At the rear of a servo motor, this housing keeps water (IP67) from an encoder 60 mm in diameter. Heights are from the motor's rear face, where it sits over a 73.9 mm round pad, 3 mm high, with four M3 threads at 48 mm across and 74 mm up. On the pad, the encoder's feet and three M4 screw heads reach 36 mm from the axis, the heads up to a height of 7 mm. A lid closes it at 37 mm by four M3 screws: three 37.5 mm from the axis, at the top, the bottom and the side away from the cables, and one 43 mm out on the cable side. A lip on the lid, 65 mm in diameter, reaches 1.5 mm into the housing and centres the lid between the screw bosses. On that side a cable receptacle seats 50 mm from the axis at a height of 22.5 mm. It has a 24 mm square flange, a 16 mm body and M2.5 screws at 18 mm pitch, and seven 0.9 mm wires run inward from it. The motor's 126 mm square is the outer limit. Output is 10,000 a year.

This is a thin can with a pad and ribs, so it is die-cast in A380. One slide forms the receptacle's opening. The walls lean 1.5° outside and 2° inside.

The foot is turned to a 74 mm bore that centres on the motor's pad, with a groove 1.15 mm deep for a 1.5 mm O-ring. Four lugs take the foot screws outside the seal. Three ribs, 11 mm wide, carry the lid's screws beside the round room.

The flat pad for the receptacle is just wider than the flange and is cored out behind to avoid thick metal. The fourth lid screw stands right above the wires. They therefore pass through a flat way, 10.4 mm high and 13.4 mm wide, which leaves about 1.4 mm under the blind screw hole. A drilled-through hole there would let water in.

The part in build123d (millimetres):

```python
"""Encoder housing."""

from functools import cache
from math import radians, tan
from build123d import *

STOCK = 0.5  # left on castings for machining
DRAFT_OUT, DRAFT_IN = 1, 2
PITCH = {2.5: 0.45, 3: 0.5, 4: 0.7, 5: 0.8, 8: 1.25}
CLEARANCE = {2.5: 2.9, 3: 3.4, 4: 4.5, 5: 5.5, 8: 9}
CORD_ROOM = 1.15
CORD_GROOVE = 2
FLANGE = 130
ENCODER_X = 136.5
PAD_D = 74
PAD_H = 3
CAN_D, CAN_L, CAN_DRAFT = 81, 37, 1.5
BULGE_D, BULGE_W = 87, 56
CAN_RIB_W, CAN_RIB_R = 11, 42
SOCKET_PAD, SOCKET_PAD_W, SOCKET_PAD_Z = 50, 29, 8.5
BASE_T, BASE_A, BASE_B = 6, (56, 83), (80, 61)
LUG_PITCH = (48, 74)
COVER_SCREWS = [(37.5, 0), (0, 37.5), (-43, 0), (0, -37.5)]
CAN_BOSS_D, CAN_BOSS_L, COVER_THREAD = 9.6, 11, 6.3
NOTCH_D = 6.6
LIP_D = 65
LIP_PLAY = 0.25
SIGNAL_X = 159
SIGNAL_PITCH = 18
SIGNAL_HOLE, SIGNAL_HOLE_DEPTH, SIGNAL_SEAL_D, SIGNAL_THREAD = 16, 3.5, 20, 5
WIRE_WAY, WIRE_WAY_END = (10.4, 13.4), 32  # behind the receptacle it passes under the cover screw, whose hole stays blind


def lean(depth, angle):
    """How far a drafted wall leans over its depth."""
    return depth * tan(radians(angle))


def corners(pitch):
    return [(a * pitch[0] / 2, b * pitch[1] / 2) for a, b in ((1, 1), (-1, 1), (-1, -1), (1, -1))]


def outline(points, plane=Plane.XY):
    """A polygon; a third figure rounds that corner."""
    with BuildSketch(plane) as sketch:
        Polygon(*[p[:2] for p in points], align=None)
        for p in points:
            if len(p) > 2:
                fillet(sketch.vertices().sort_by_distance((p[0], p[1], 0))[0], p[2])
    return sketch.sketch


def section(points):
    """A half section of (radius, height), to be revolved."""
    return outline(points, Plane.XZ)


def pad(width, height, z, at=(0, 0), angle=0.0, corner=0.0):
    """A rectangle at height z, moved and then turned about the axis."""
    with BuildSketch(Plane.XY.offset(z).rotated((0, 0, angle))) as sketch:
        with Locations(at):
            RectangleRounded(width, height, corner) if corner else Rectangle(width, height)
    return sketch.sketch


def drafted(width, height, z0, z1, draft, at=(0, 0), angle=0.0, corner=0.0):
    """The two ends of a rounded block that narrows from z0 to z1, to be lofted."""
    slope = lean(abs(z1 - z0), draft)
    return [pad(width, height, z0, at, angle, corner), pad(width - 2 * slope, height - 2 * slope, z1, at, angle, corner - slope)]


def cone(diameter, z0, z1, angle):
    """The half section of a boss or core pin that has its diameter at z0 and narrows toward z1."""
    return section([(0, z0), (diameter / 2, z0), (diameter / 2 - lean(abs(z1 - z0), angle), z1), (0, z1)])


def drill_depth(size, thread):
    """Full-diameter depth of the tap drill under a blind thread."""
    return thread + 2 * PITCH[size]


@cache
def tapped_hole(size, thread):
    """A blind thread with its tap drill, down from z = 0."""
    core, deep = (size - PITCH[size]) / 2, drill_depth(size, thread)
    with BuildPart() as hole:
        revolve(section([(0, 0), (size / 2, 0), (size / 2, -thread), (core, -thread), (core, -deep), (0, -deep - core / tan(radians(59)))]))
    return hole.part


@cache
def peg(diameter, length, angle):
    """A drafted boss or core pin on z = 0; a negative length hangs down."""
    with BuildPart() as boss:
        revolve(cone(diameter, 0, length, angle))
    return boss.part


def place(points, z, flip=False):
    return [Location((x, y, z), (180 * flip, 0, 0)) for x, y in points]


LUGS = corners(LUG_PITCH)


def side_plane(distance, z):
    """On the connector side: x along the shaft, y to the top, z outward."""
    return Plane((-distance, 0, z), x_dir=(0, 0, 1), z_dir=(-1, 0, 0))


def can_outline(z, inset, pad_reach):
    """Round, with a bulge and a flat pad on the connector side; inset from the encoder housing's foot."""
    with BuildSketch(Plane.XY.offset(z)) as sketch:
        Circle(BULGE_D / 2 - inset)
        Rectangle(BULGE_D, BULGE_W - 2 * inset, align=(Align.MAX, Align.CENTER), mode=Mode.INTERSECT)
        Circle(CAN_D / 2 - inset)
        Rectangle(pad_reach, SOCKET_PAD_W - 2 * inset, align=(Align.MAX, Align.CENTER))
        fillet([v for v in sketch.vertices() if v.X < 0 and abs(v.Y) > 1], 2)
    return sketch.sketch


CAN_LEAN = lean(CAN_L, CAN_DRAFT)
CAN_ROOM = [(PAD_D / 2 - 0.3, -STOCK), (PAD_D / 2 - 0.3 - lean(CAN_L + 2 * STOCK, DRAFT_IN), CAN_L + STOCK)]
CAN_MOUTH = [(PAD_D / 2 + CORD_GROOVE, 0), (PAD_D / 2 + CORD_GROOVE, CORD_ROOM), (PAD_D / 2, CORD_ROOM), (PAD_D / 2, PAD_H + 1), (PAD_D / 2 - 1, PAD_H + 2)]
SIGNAL_HOLES = corners((SIGNAL_PITCH, SIGNAL_PITCH))
SIGNAL_Z = SIGNAL_X - ENCODER_X


@cache
def pad_pockets():
    with BuildPart() as pockets:
        for side in (-1, 1):
            loft(drafted(16, 7, CAN_L + STOCK, SIGNAL_Z - SIGNAL_PITCH / 2 - 1, DRAFT_IN, (15.5 - SOCKET_PAD, side * 7.5), corner=2.5), ruled=True)
    return pockets.part


@cache
def signal_core():
    """What the die's slide leaves free: the receptacle's seat, the wire way behind it, and the step between pad and foot."""
    seat, face = STOCK - SIGNAL_HOLE_DEPTH, side_plane(SOCKET_PAD, SIGNAL_Z)
    with BuildPart() as way:
        revolve(cone(SIGNAL_HOLE - STOCK, 2, seat, DRAFT_IN))
        extrude(pad(*WIRE_WAY, seat, corner=4.5), WIRE_WAY_END - SOCKET_PAD - seat, taper=DRAFT_IN)
    with BuildPart() as core:
        with BuildSketch(side_plane(SOCKET_PAD + 2, 0)):
            Rectangle(2 * SOCKET_PAD_Z, SOCKET_PAD_W + 3)
        extrude(amount=-14, taper=DRAFT_IN)
        revolve(cone(BULGE_D + 2 * lean(SOCKET_PAD_Z, CAN_DRAFT) - 0.3, -SOCKET_PAD_Z - 1, SOCKET_PAD_Z + 1, CAN_DRAFT), mode=Mode.SUBTRACT)
        with Locations(face):
            add(way.part)
    return core.part


@cache
def encoder_housing_casting():
    """As the die's two halves shape it; the slide cores it after them."""
    top = CAN_L + STOCK
    with BuildPart() as casting:
        loft([can_outline(-STOCK, 0, SOCKET_PAD + 1), can_outline(top, CAN_LEAN, SOCKET_PAD + 0.3)], ruled=True)
        for angle in (0, 90, 270):
            loft(drafted(CAN_RIB_R, CAN_RIB_W, -STOCK, top, DRAFT_OUT, (CAN_RIB_R / 2, 0), angle, 2), ruled=True)
        for size in (BASE_A, BASE_B):
            loft(drafted(*size, -STOCK, BASE_T, DRAFT_IN, corner=2), ruled=True)
        with Locations(place(LUGS, BASE_T)):
            add(peg(NOTCH_D, CAN_L, -DRAFT_IN), mode=Mode.SUBTRACT)
        revolve(section([(0, -STOCK), *CAN_ROOM, (0, top)]), mode=Mode.SUBTRACT)
        for angle in (0, 90, 270):  # screw bosses
            loft(drafted(7, CAN_BOSS_D, top, top - CAN_BOSS_L, DRAFT_IN, (LIP_D / 2 + LIP_PLAY + 3.5, 0), angle, 3), ruled=True)
        # Cored out behind the pad
        add(pad_pockets(), mode=Mode.SUBTRACT)
    return casting.part


far = FLANGE
with BuildPart() as housing:
    add(encoder_housing_casting())
    add(signal_core(), mode=Mode.SUBTRACT)
    revolve(section([(0, -1), (far, -1), (far, 0), *CAN_MOUTH, (0, CAN_MOUTH[-1][1])]), mode=Mode.SUBTRACT)
    split(bisect_by=Plane.XY.offset(CAN_L), keep=Keep.BOTTOM)
    split(bisect_by=Plane.YZ.offset(-SOCKET_PAD), keep=Keep.TOP)
    with Locations(LUGS):
        Hole(CLEARANCE[3] / 2)
    with Locations(place(COVER_SCREWS, CAN_L)):
        add(tapped_hole(3, COVER_THREAD), mode=Mode.SUBTRACT)
    with Locations(side_plane(SOCKET_PAD, SIGNAL_Z)):
        Hole(SIGNAL_HOLE / 2, SIGNAL_HOLE_DEPTH)
        Hole(SIGNAL_SEAL_D / 2, CORD_ROOM)
        with Locations(SIGNAL_HOLES):
            add(tapped_hole(2.5, SIGNAL_THREAD), mode=Mode.SUBTRACT)

result = housing.part
```
